This open-topped box bolts a conveyor's outdoor emergency stop switch to the frame and receives the installer's wires through three 3/4 NPT conduits, one from the front and one from each side; 2,000 are needed a year and IP65 is required. Measured from the centre of the mounting plane, three 3/8 in frame bolts sit at (±35, -76) and (0, 76) mm, while the cover above has a 152 × 172 mm flange, a 99 × 121 mm opening and 1/4 in bolts at (±69, ±54) and (0, ±79), sealed by a gasket 0.8 mm thick when squeezed. The cover's mechanism hangs up to 61 mm below the cover's joint face within a central 60 × 80 mm area, a cord pulls sideways with 300 N at 116 mm above the base's joint, and the box must also take two M5 earth screws and the M4 screw of a tether chain.

The hanging mechanism sets the depth. With the joint 87 mm above the frame, it stops about 27 mm up, which leaves 18 mm over the inside floor for earth leads.

The box is gravity die cast in aluminium A356, then milled, drilled and tapped. Its 5 mm walls have 1.5° of draft. The belly stands 4 mm clear of the frame, so only three feet, 16 mm thick, touch it. The cord's moment is 300 N × 203 mm = 61 N m, or about 870 N on one of the bolts 70 mm apart.

Each conduit gets a 42 mm boss, leaving 8 mm of metal round the thread. The bosses run up into the flange, and the left one also gives the chain screw a flat face. The cover's bolt holes lie outside the box walls, so they cannot leak into it. The earth screws enter blind holes in two bosses that rise to 20 mm above the mounting plane.

The model, in CadQuery:

```python
"""Base."""

import cadquery as cq

DRAFT, WALL, BLEND = 1.5, 5, 3
FLANGE = (152, 172, 10)  # width, length, corner radius
BOX = (109, 131, 12)  # at the flanges
ROOM = (99, 121, 7)  # at the joint faces
BOLTS = [(-69, -54), (69, -54), (69, 54), (-69, 54), (0, 79), (0, -79)]
BOLT_D = 6.35
BOLT_PITCH = 1.27
BOLT_THREAD = 12
BASE_H, UNDER, UNDER_SLOPE, BELLY = 87, 78, 0.6, 4  # joint face, flange's underside, box's underside
FOOT, FOOT_T, FOOT_Y, FOOT_BLEND = (29.5, 29.5, 4), 16, 69, 2
MOUNTS, MOUNT_D = [(-35, -76), (35, -76), (0, 76)], 10.3  # for 3/8 in bolts
FEET = [(x, FOOT_Y if y > 0 else -FOOT_Y) for x, y in MOUNTS]
NPT_MAJOR = 26.57
NPT_TAPER = 1 / 16
PORT_DRILL = 23.416
PORT_THREAD = 18
PORT_D = round(NPT_MAJOR - NPT_TAPER * PORT_THREAD / 2, 2)  # the taper is drawn parallel, at its major diameter midway along
PORT_Z, PORT_BOSS, PORT_Y, FRONT_FACE, SIDE_FACE = 53, 42, -22, 85.5, 72
EARTHS = [(-28, -38), (28, -38)]  # one screw for the cover's lead, one free for the supply's earth
EARTH_BOSS, EARTH_Z, EARTH_THREAD = 14, 20, 9
PORTS = [cq.Plane((0, -FRONT_FACE, PORT_Z), (1, 0, 0), (0, -1, 0)),
         cq.Plane((-SIDE_FACE, PORT_Y, PORT_Z), (0, -1, 0), (-1, 0, 0)),
         cq.Plane((SIDE_FACE, PORT_Y, PORT_Z), (0, 1, 0), (1, 0, 0))]
CHAIN_WIRE = 1.5
CHAIN_THREAD = 8
BASE_EYE = (-SIDE_FACE - CHAIN_WIRE / 2, -7, 71)


def tapped_hole(part, workplane, points, d, pitch, depth):
    return (
        part.copyWorkplane(workplane)
        .pushPoints(points)
        .cboreHole(round(d - pitch, 1), d, depth, depth + 2 * pitch)
    )


def rounded(size):
    width, length, radius = size
    return cq.Sketch().rect(width, length).vertices().fillet(radius)


def drafted(size, z, amount, angle=DRAFT):
    """An extrusion that narrows away from its sketch, or widens if the angle is negative."""
    return cq.Workplane("XY", origin=(0, 0, z)).placeSketch(rounded(size)).extrude(amount, taper=angle)


def touches(edge, shape):
    """Whether the middle of the edge lies on the shape."""
    middle = cq.Vertex.makeVertex(*edge.positionAt(0.5).toTuple())
    return middle.distance(shape) < 0.01


def base_room():
    room = drafted(ROOM, BASE_H, BELLY + WALL - BASE_H)
    for x, y in EARTHS:
        room = room.cut(
            cq.Solid.makeCone(EARTH_BOSS / 2 + 1, EARTH_BOSS / 2, EARTH_Z - BELLY, cq.Vector(x, y, BELLY))
        )
    return room.faces("<Z").edges().fillet(BLEND)


def base_body():
    waist = UNDER - UNDER_SLOPE
    above_foot = (
        cq.Workplane("XY")
        .transformed(offset=(0, 0, FOOT_T), rotate=(1, 0, 0))
        .rect(60, 60)
        .extrude(10)
    )
    foot = drafted(FOOT, 0, FOOT_T + 1, -4).cut(above_foot).faces(">Z").edges().fillet(1.5)

    base = (
        cq.Workplane("XY", origin=(0, 0, waist))
        .placeSketch(rounded(BOX), rounded(FLANGE).moved(cq.Location((0, 0, UNDER_SLOPE))))
        .loft(ruled=True)  # the flange's underside has draft for the slides
        .union(drafted(FLANGE, UNDER, BASE_H - UNDER))
        .union(drafted(BOX, waist, BELLY - waist))
        .faces("<Z").edges().fillet(WALL + BLEND)
    )

    r, top = PORT_BOSS / 2, UNDER - PORT_Z
    for port, reach in zip(PORTS, (FRONT_FACE - BOX[1] / 2, *[SIDE_FACE - BOX[0] / 2] * 2)):
        boss = (
            cq.Workplane(port)
            .moveTo(-r, top + 2)
            .lineTo(-r, 0)
            .threePointArc((0, -r), (r, 0))
            .lineTo(r, top + 2)
            .close()
            .extrude(-reach - BLEND, taper=-DRAFT)
        )
        # the boss's two sides, where they meet the flange's underside
        under_flange = cq.selectors.BoxSelector(
            port.toWorldCoords((-r - BLEND, top - 2, -0.7 * reach)).toTuple(),
            port.toWorldCoords((r + BLEND, top + 2, -0.3 * reach)).toTuple(),
        )
        base = base.union(boss).edges(under_flange).fillet(BLEND + 1)

    # around the wall, under the flange and round the bosses
    base = (
        base.edges()
        .filter(
            lambda e: abs(e.Center().x) < BOX[0] / 2 + 0.1
            and abs(e.Center().y) < BOX[1] / 2 + 0.1
            and e.BoundingBox().zmin > FOOT_T
            and e.Center().z < UNDER
        )
        .fillet(BLEND)
    )

    feet = cq.Compound.makeCompound(
        [foot.val().moved(cq.Location((x, y, 0), (0, 0, 1), 180 if y > 0 else 0)) for x, y in FEET]
    )
    box = base.val()
    return (
        base.union(cq.Workplane(obj=feet))
        .edges()
        .filter(lambda e: touches(e, feet) and touches(e, box))
        .fillet(FOOT_BLEND)
    )


base = base_body().cut(base_room())
base = tapped_hole(base, cq.Workplane("XY", origin=(0, 0, BASE_H)), BOLTS, BOLT_D, BOLT_PITCH, BOLT_THREAD)
base = (
    base.copyWorkplane(cq.Workplane("XY"))
    .pushPoints(MOUNTS)
    .circle(MOUNT_D / 2)
    .cutBlind(FOOT_T + 1)
)
for port in PORTS:
    base = (
        base.copyWorkplane(cq.Workplane(port))
        .pushPoints([(0, 0)])
        .cboreHole(PORT_DRILL, PORT_D, PORT_THREAD, 30)
    )
base = tapped_hole(base, cq.Workplane("XY", origin=(0, 0, EARTH_Z)), EARTHS, 5, 0.8, EARTH_THREAD)
base = tapped_hole(base, cq.Workplane("ZY", origin=(-SIDE_FACE, *BASE_EYE[1:])), [(0, 0)], 4, 0.7, CHAIN_THREAD)

result = base
```
